The shaft carries a stepper motor's rotor and drives a belt pulley. Positions are measured from the mounting face, positive into the motor.

- Pulley: 12.7 mm bore, 32 mm of shaft in front of the face, 4 × 4 × 25 mm key with one round end.
- Two bearings of 15 mm bore and 11 mm width start at 4.5 and 102 mm. Their inner rings want shoulders of 19.2 to 21.4 mm.
- Rotor cores with 20 mm bores fill 22.25 to 98.25 mm, pressed on from behind. Between them sit two axially magnetised rings with 1,490 mm² faces, whose flux must not short through the shaft.
- The front cover has a 17 mm hole; the rear cap's floor lies at 115 mm.
- Loads: 8.5 N m, 220 N across the shaft at −20 mm, 60 N along it. The air gap is 0.1 mm, so bending must stay within 0.01 mm.
- 50,000 a year.

Flux rules out ordinary steel: a 20 mm core at 1.8 T would carry 0.57 mWb past the magnets. Stainless 303 is practically non-magnetic and turns freely. The shaft is turned from bar, its keyway milled, and its fits ground between centres.

Diameters step so that everything goes on from its own end: 12.7 mm for the pulley, 15.005 for the bearings, 20.03 for the cores. A 23 mm collar stops the cores at 22.25 mm. Its front edge is bevelled to 21 mm to suit the bearing, and the end of the 20 mm seat is the rear bearing's shoulder. Run-outs 2 mm wide let the grinding wheel reach each shoulder.

Under the belt load the shaft bends about 3 µm between bearings. The weakest section is at the keyway, 2.5 mm deep, where a 10.2 mm circle is left; bending and torque together give about 76 MPa, against a yield near 240. The keyway is 3.97 mm wide to hold the key tight. The rear end stops at 114 mm, 1 mm off the cap.

CAD program (CadQuery, mm):

```python
"""Shaft. z = 0 lies in the flange's face."""

from math import radians, tan
import cadquery as cq

BODY_L = 118
FRONT_L = 19
SHEET = 0.5
STATOR_SHEETS = 165  # nominal: the die gauges the strip and adds or drops sheets, so the stack's height holds within 0.25
STACK_L = STATOR_SHEETS * SHEET
REAR_WALL = 3
BEARING_W = 11
FRONT_BEARING_AT, REAR_BEARING_AT = 4.5, 102
CORE_SHEETS, CORES = 32, 4
CORE_L = CORE_SHEETS * SHEET
CORE_BORE = 20
MAGNET_T = 4
SEPARATOR_T = 4
ROTOR_L = CORES * CORE_L + 2 * MAGNET_T + SEPARATOR_T
ROTOR_AT = FRONT_L + (STACK_L - ROTOR_L) / 2
SHAFT_D, SHAFT_OUT, SHAFT_CHAMFER = 12.7, 32, 0.5
JOURNAL_D, JOURNAL_AT = 15.005, 2  # k5: of a C3 bearing's mean 18 microns of clearance 11 are left cold and 6 warm
COLLAR_D, SHOULDER_D = 23, 21  # a 6202 takes a shoulder of 19.2 to 21.4
SEAT_D = CORE_BORE + 0.03  # tight in the rotor cores; its end is the rear bearing's shoulder
SHAFT_END_GAP = 1  # 0.65 on the shortest stack; under a blow the shaft meets the rear cap before the wave washer is flat
SHAFT_END = BODY_L - REAR_WALL - SHAFT_END_GAP
UNDERCUT_W, UNDERCUT_DEPTH = 2, 0.25  # wheel run-outs
CENTRE_D, CENTRE_DEPTH, CENTRE_MOUTH = 2, 4, 3
KEY_W = 4
KEY_L = 25
KEYWAY_W, KEYWAY_DEPTH = 3.97, 2.5  # 4 P9


def lean(height, angle):
    return height * tan(radians(angle))


def revolved(points):
    """A ring about z through the points (r, z)."""
    return cq.Workplane("XZ").polyline(points).close().revolve(360, (0, 0), (0, 1))


def plain_ring(outer, bore, height):
    return cq.Workplane("XY").circle(outer / 2).circle(bore / 2).extrude(height)


COLLAR_AT = FRONT_BEARING_AT + BEARING_W
UNDERCUTS = [(JOURNAL_D, COLLAR_AT - UNDERCUT_W), (SEAT_D, ROTOR_AT), (JOURNAL_D, REAR_BEARING_AT)]


def shaft_profile(stock=0.0):
    """Points (r, z) from the tip to the rear end; stock is left for grinding on the three fitting diameters."""
    out, journal, seat, collar, c = SHAFT_D / 2, JOURNAL_D / 2, SEAT_D / 2, COLLAR_D / 2, SHAFT_CHAMFER
    ease = 0.3  # lead-in of a press fit, over 1 mm
    cone, shoulder = 1 + stock / ease, SHOULDER_D / 2
    return [(out - c, -SHAFT_OUT), (out + stock, c + stock - SHAFT_OUT), (out + stock, JOURNAL_AT - 1 + stock), (journal - ease, JOURNAL_AT),
            (journal + stock, JOURNAL_AT + cone), (journal + stock, COLLAR_AT), (shoulder, COLLAR_AT), (collar, COLLAR_AT + collar - shoulder),
            (collar, ROTOR_AT - c), (collar - c, ROTOR_AT), (seat + stock, ROTOR_AT), (seat + stock, REAR_BEARING_AT - cone), (seat - ease, REAR_BEARING_AT),
            (journal + stock, REAR_BEARING_AT), (journal + stock, SHAFT_END - c - stock), (journal - c, SHAFT_END)]


def key_outline(plane, width):
    """Seen from above, x across the shaft and y along it: square at the tip, round behind."""
    straight = KEY_L - width / 2
    return (
        cq.Workplane(plane)
        .moveTo(-width / 2, 0)
        .lineTo(width / 2, 0)
        .lineTo(width / 2, straight)
        .threePointArc((0, KEY_L), (-width / 2, straight))
        .close()
    )


KEYWAY = cq.Plane(origin=(0, SHAFT_D / 2 - KEYWAY_DEPTH, -SHAFT_OUT), xDir=(-1, 0, 0), normal=(0, 1, 0))

shaft = revolved([(0, -SHAFT_OUT), *shaft_profile(), (0, SHAFT_END)])
for diameter, start in UNDERCUTS:
    shaft = shaft.cut(plain_ring(diameter + 0.1, diameter - 2 * UNDERCUT_DEPTH, UNDERCUT_W).translate((0, 0, start)))

# centre holes
sink, point = (CENTRE_MOUTH - CENTRE_D) / 2 / tan(radians(30)), lean(CENTRE_D / 2, 31)
for end, way in ((-SHAFT_OUT, 1), (SHAFT_END, -1)):
    hole = [(0, 0), (CENTRE_MOUTH / 2, 0), (CENTRE_D / 2, sink), (CENTRE_D / 2, CENTRE_DEPTH - point), (0, CENTRE_DEPTH)]
    shaft = shaft.cut(revolved([(r, end + way * z) for r, z in hole]))

shaft = shaft.cut(key_outline(KEYWAY, KEYWAY_W).extrude(KEY_W))

result = shaft
```
